A toy coach carries a moulded destination sign on the front slope of its roof. Behind it goes a bright hood that finishes the sign off and keeps it from lifting out of its hole.

Datum: just behind the sign, on the centre line and level with the sign's top; x backwards, z down.
- The sign is about 19 mm wide. A tail 3 mm wide reaches back to x = 3.5, with its top at z = 0.3.
- The roof is 0.3 mm sheet. Along the centre line it is an arc of 38 mm radius about x = 14.5, z = 39. Across the coach it is curved at 130 mm radius. Its underside is open during assembly.
- Within 15 mm of the centre line, nothing else stands on the roof before x = 59.

The only load is a child's fingers, so exposed edges must be blunt. It is used indoors and wiped damp. Yearly need: 100,000.

The hood has to bridge the sign's tail and die away into the roof. I make it a shallow lid, level with the sign's top and 19 mm wide to match it, open at the front where the sign closes it. It is 9.5 mm long. The roof rises to meet it, so it is 3.9 mm high at the sign, and its rounded rear edge runs out on the roof.

It is pressed from 0.25 mm DC01 steel. That puts its inner face 0.05 mm above the tail, so the sign cannot lift. The top edge has a radius of 1.5 mm for fingers and for the draw. The lower edge is trimmed to the roof's curves, which leaves no gap to pick at.

One tab on each side goes through the roof, square to its slope, and folds underneath. Two are enough for a piece this short, though a determined pull will open them. The hood is small and stiff enough to tumble before nickel plating.

CAD program (CadQuery, mm):

```python
"""Sign hood, placed as on the coach: x runs backwards and z up. The brief's datum is at (-125, 0, 91.5)."""

from math import asin, cos, sin, sqrt
import cadquery as cq

TIN = 0.25
BODY_T = 0.3
TAB_W = 3
TAB_LEG = 2.2
PLAY = 0.1  # between loose pressings and mouldings
SKIRT = 6  # half the depth of the untrimmed form; the roof's curves then cut its walls
HALF = 42
ROOF_Z, CROWN_R = 90.5, 130
DROOP = 38
FIN_FRONT = -110.5
SIGN_X, SIGN_T, SIGN_W, SIGN_TOP, SIGN_EDGE, HOOD_REAR = -128.5, 3.5, 19, 91.5, 1.5, -115.5
HOOD_TAB = -121
BOTH = (-1, 1)


def tabs(sites, grip, t=TIN):
    """Tabs that pass through grip of other pieces and are folded flat behind them."""
    fold = grip + t / 2
    tab = (
        cq.Workplane("XZ")
        .moveTo(-t / 2, -t)
        .lineTo(-t / 2, fold - t)
        .tangentArcPoint((t, fold + t / 2), relative=False)
        .lineTo(TAB_LEG, fold + t / 2)
        .lineTo(TAB_LEG, fold - t / 2)
        .lineTo(t, fold - t / 2)
        .tangentArcPoint((t / 2, fold - t), relative=False)
        .lineTo(t / 2, -t)
        .close()
        .extrude(TAB_W / 2, both=True)
    )
    return [tab.val().moved(place.location) for place in sites]


def on_roof(x, y):
    """Point on the front slope of the roof, and the way out of it."""
    radius = DROOP - CROWN_R + sqrt(CROWN_R**2 - y**2)
    angle = asin((x - FIN_FRONT) / radius)
    out = cq.Vector(sin(angle), 0, cos(angle))
    return cq.Vector(FIN_FRONT, y, ROOF_Z - DROOP) + out * radius, out


HOOD_SITES = [
    cq.Plane(root, cq.Vector(0, -s, 0), out * -1)
    for s in BOTH
    for root, out in [on_roof(HOOD_TAB, s * (SIGN_W - TIN) / 2)]
]


def roof_slope():
    """The front slope of the roof, solid down to its axis."""
    side = DROOP - CROWN_R + sqrt(CROWN_R**2 - HALF**2)
    return (
        cq.Workplane("YZ", origin=(FIN_FRONT, 0, ROOF_Z - DROOP))
        .moveTo(-HALF, 0)
        .lineTo(-HALF, side)
        .threePointArc((0, DROOP), (HALF, side))
        .lineTo(HALF, 0)
        .close()
        .revolve(90, (0, 0, 0), (-1, 0, 0))
    )


def hood_form(inset=0):
    """A shallow cover with a rounded edge."""
    length = 2 * (HOOD_REAR - SIGN_X)
    return (
        cq.Workplane("XY", origin=(SIGN_X, 0, SIGN_TOP - 2 * SKIRT))
        .box(length - 2 * inset, SIGN_W - 2 * inset, 2 * SKIRT - inset, centered=(True, True, False))
        .edges("|Z")
        .fillet(SIGN_EDGE + 0.5 - inset)
        .faces(">Z")
        .edges()
        .fillet(SIGN_EDGE - inset)
    )


behind_sign = (
    cq.Workplane("YZ", origin=(SIGN_X + SIGN_T, 0, SIGN_TOP))
    .rect(2 * SIGN_W, 5 * SKIRT)
    .extrude(HOOD_REAR - SIGN_X)
)

hood = hood_form().cut(hood_form(TIN)).intersect(behind_sign).cut(roof_slope())
for tab in tabs(HOOD_SITES, BODY_T + PLAY):
    hood = hood.union(cq.Workplane(obj=tab))

result = hood
```
